A four-wheel robot car is built on two flat plates, one above the other. One piece must serve as both. Datum: its centre, x along the car, mm.
- M3 posts between the plates: (±97.5, ±51.5).
- Tyres 66 across, axles at x ±57, inner faces at y ±53.2.
- Upright motor tabs, 11.6 x 3, pass it at x ±37, y ±28 and ±49.8.
- M3 board posts: (-62.1, 39), (-13.8, 37.8), (-57, -13), (-29, -13), and a 37 square about (22, 4.5).
- Sensor head: M3 at x -114.5 and -84.5, y ±12; a screwdriver reaches up at x -97.
- Cell holder: M3 at (70.2, -22.5) and (108.8, 25.5).
- Switch: 13 x 19.4 at (-79, 29.5).
- A sensor clip grips a 3 mm web at (-5, -39) of the upper plate or, to follow a line, the lower plate's nose by holes at (-122.5, ±7).
- Leads pass the upper plate through cuts at (18.5, ±15.7), (58.5, -11), (58.5, -2), (105.8, -50.8) and (-57, 23).
- 5 N at the centre of the upper plate.
- 20,000 a year; hole layout revised yearly.

The yearly change of holes rules out a tool, so I cut the plate by laser: a new layout is only a new file. Acrylic 3 mm thick is enough. Between the posts, 5 N gives 5 × 195/4 = 244 N mm, and with only 80 mm of width counted that is 2 MPa.

The outline follows the wheels. The waist is 101 wide, which leaves 2.7 to each tyre, and between the wheels the plate widens to 149 for add-ons. The inner motor tabs pass through closed slots and the outer ones through notches in the waist's edge, both with 0.5 of play.

M3 holes are 3.3. The head's two front screws share a long slot across the nose, and a 16.2 hole below the head lets the screwdriver through. Two slots leave the web for the clip. Since one piece serves twice, each plate has cuts that only the other needs. Spare holes along the edges take the user's own parts.

The model, in build123d:

```python
"""Deck."""

from build123d import *

SIDES = (-1, 1)
QUARTERS = [(-1, -1), (-1, 1), (1, -1), (1, 1)]  # front left, front right, rear left, rear right
DECK_HOLE = 3.3
AXLE_X = 57
PAN_X = -97
SHEET = 3
LOWER_Z = 17
POST_L = 30
UPPER_Z = LOWER_Z + SHEET + POST_L
DECK_TOP = UPPER_Z + SHEET
NOSE_X = 127.5
NOSE_END = (122, 40)
TIP = (93, 75.5)
WAIST_Y = 50.5
WING_X, WING_Y = 18, 74.5
POST_AT = (97.5, 51.5)
PORT_X, PORT_D = 98, 16.2
NOSE_SLOT_X, NOSE_SLOT_L, NOSE_SLOT_W = 114.5, 65, DECK_HOLE
TIP_SLOT, TIP_SLOT_W = ((112, 38.5), (99.5, 63)), 4
WINDOW_X, WINDOW_YS, WINDOW = 92.5, (17, 25, 33), (7.5, 3.4)
CROSS_Y, CROSS_ARMS = 23, ((18, 4.5), (6.5, 12))
WING_SLOT_Y, WING_SLOT = 49, (13.5, 4)
LEAD_SLOT_AT, LEAD_SLOT = (18.5, 15.7), (7.5, 3.5)
EDGE_HOLES = [(122.5, 7), (114.2, 48.5), (107.2, 59.5), (7, 69.5)]  # in each quarter
PAIRED_HOLES = [(0, 56.5), (-11, 46), (55, 42.5), (84, 43), (-56, 34.5), (-87.5, 45.5), (-81.5, 45), (58, 33.5)]  # on each side
SUPPLY_HOLES = [(58.5, -11), (58.5, -2)]
SPARE_HOLES = [(-75, 0), (-72, 13.5), (2, 0)]
BOX_Y = 38.9
BOX_HALF_T = 9.4
MOUNT_X = -20
TAB_STEM = 11.6
TAB_X = AXLE_X + MOUNT_X
TAB_PLAY = 0.5
BASE_X = -2.5
BASE_HOLES = [(BASE_X + 15 * a, 12 * b) for a, b in QUARTERS]
BOARD_POST_L = 15
BOARD_Z = DECK_TOP + BOARD_POST_L
UNO_AT = (-64.6, 53)
UNO_STEP_X = 66.04
UNO_HOLES = [(13.97, 2.54), (15.24, 50.8), (UNO_STEP_X, 7.62), (UNO_STEP_X, 35.56)]  # Arduino Uno pattern
DRIVER_AT = (22, 4.5)
DRIVER_HOLE_PITCH = 37
DRIVER_HOLES = [(a * DRIVER_HOLE_PITCH / 2, b * DRIVER_HOLE_PITCH / 2) for a, b in QUARTERS]
STRIP_AT = (-5, -36)
CLIP_Y = -3
FINGER_X = EDGE_HOLES[0][1]
FINGER_W = 2.4
TONGUE_W = 5
HOLDER_AT = (89.5, 1.5)
BAY_PITCH = 19.3
HOLDER_HOLES = [(-BAY_PITCH, -24), (BAY_PITCH, 24)]
SWITCH_AT = (-79, 29.5)
SWITCH_CUT = (19.4, 13)
BASE = Pos(PAN_X, 0, DECK_TOP)
UNO = Location((*UNO_AT, BOARD_Z), (0, 0, -90))
DRIVER = Pos(*DRIVER_AT, BOARD_Z)
HOLDER = Pos(*HOLDER_AT, DECK_TOP)


def spot(place, x=0, y=0, z=0):
    """A point of a unit, in the car's frame."""
    return (place * Pos(x, y, z)).position


DECK_POSTS = [(a * POST_AT[0], b * POST_AT[1]) for a, b in QUARTERS]
BOARD_POSTS = [tuple(spot(board, *hole))[:2] for board, holes in ((UNO, UNO_HOLES), (DRIVER, DRIVER_HOLES)) for hole in holes]
BASE_SCREWS = [tuple(spot(BASE, *hole))[:2] for hole in BASE_HOLES]
HOLDER_SCREWS = [tuple(spot(HOLDER, *hole))[:2] for hole in HOLDER_HOLES]

notch_y = BOX_Y + BOX_HALF_T - TAB_PLAY / 2
notch = [TAB_X + side * (TAB_STEM + TAB_PLAY) / 2 for side in SIDES]
with BuildPart() as deck:
    with BuildSketch() as plan:
        with BuildLine():
            nose = ThreePointArc((NOSE_END[0], -NOSE_END[1]), (NOSE_X, 0), NOSE_END)
            flank = TangentArc(NOSE_END, TIP, tangent=nose % 1)
            recess = Polyline(TIP, (TIP[0], WAIST_Y), (notch[1], WAIST_Y), (notch[1], notch_y), (notch[0], notch_y),
                              (notch[0], WAIST_Y), (WING_X, WAIST_Y), (WING_X, WING_Y), (0, WING_Y))
            mirror([flank, *recess.edges()], Plane.XZ)
            Line((0, -WING_Y), (0, WING_Y))
        make_face()
        mirror(about=Plane.YZ)
        fillet([v for v in plan.vertices() if abs(v.Y) > WAIST_Y + 1], 1.5)
        for a, b in QUARTERS:
            with Locations((a * AXLE_X, b * CROSS_Y)):
                for arm in CROSS_ARMS:
                    Rectangle(*arm, mode=Mode.SUBTRACT)
            with Locations((a * TAB_X, b * (BOX_Y - BOX_HALF_T - SHEET / 2))):
                Rectangle(TAB_STEM + TAB_PLAY, SHEET + TAB_PLAY, mode=Mode.SUBTRACT)
            with Locations([(a * WINDOW_X, b * y) for y in WINDOW_YS]):
                Rectangle(*WINDOW, mode=Mode.SUBTRACT)
            inner, outer = (Vector(a * x, b * y) for x, y in TIP_SLOT)
            SlotCenterPoint((inner + outer) / 2, outer, TIP_SLOT_W, mode=Mode.SUBTRACT)
        for side in SIDES:
            with Locations((side * PORT_X, 0)):
                Circle(PORT_D / 2, mode=Mode.SUBTRACT)
            with Locations((side * NOSE_SLOT_X, 0)):
                SlotOverall(NOSE_SLOT_L, NOSE_SLOT_W, rotation=90, mode=Mode.SUBTRACT)
            with Locations((0, side * WING_SLOT_Y)):
                Rectangle(*WING_SLOT, mode=Mode.SUBTRACT)
            with Locations((LEAD_SLOT_AT[0], side * LEAD_SLOT_AT[1])):
                Rectangle(*LEAD_SLOT, mode=Mode.SUBTRACT)
        with Locations(SWITCH_AT):
            Rectangle(*SWITCH_CUT, rotation=90, mode=Mode.SUBTRACT)
        for side, width in ((1, 2 * FINGER_X + FINGER_W), (-1, TONGUE_W)):  # the line clip parks astride the web between these
            with Locations((STRIP_AT[0], STRIP_AT[1] + CLIP_Y + side * SHEET)):
                Rectangle(width + 0.4, SHEET, mode=Mode.SUBTRACT)
        # The head's two front screws stand in the nose slot.
        with Locations(DECK_POSTS + BOARD_POSTS + BASE_SCREWS[2:] + HOLDER_SCREWS + SUPPLY_HOLES + SPARE_HOLES
                       + [(a * x, b * y) for x, y in EDGE_HOLES for a, b in QUARTERS]
                       + [(x, side * y) for x, y in PAIRED_HOLES for side in SIDES]):
            Circle(DECK_HOLE / 2, mode=Mode.SUBTRACT)
    extrude(amount=SHEET)

result = deck.part
```
